- Identifies a fan module when it is drawn out of its switch; carries one line of print.
- It goes on the flat top of a plastic duct. The free strip there is 60 mm wide and 10 mm deep, between a rounded front edge and a row of spring contacts.
- A metal wall passes 1.5 mm above the strip each time the module slides in or out, so nothing may stand up or peel.
- Indoor air up to 45 °C.
- 50,000 a year.

A single line of print needs little room, so the label is 28.5 x 5 mm. That leaves space on all sides of the 60 x 10 mm strip for hand placing.

It is PET film, 0.1 mm thick, with adhesive. The film lies far below the passing wall and is stable at 45 °C. The corners are rounded by 0.8 mm, because square corners lift first. A steel-rule die cuts the outline, a cheap tool for a plain shape.

The part in OpenSCAD (millimetres):

```openscad
// Label.

$fn = 96;

label = [28.5, 5];
label_r = 0.8;
film = 0.1;

linear_extrude(film)
    offset(r = label_r)
        offset(delta = -label_r)
            square(label, center = true);
```
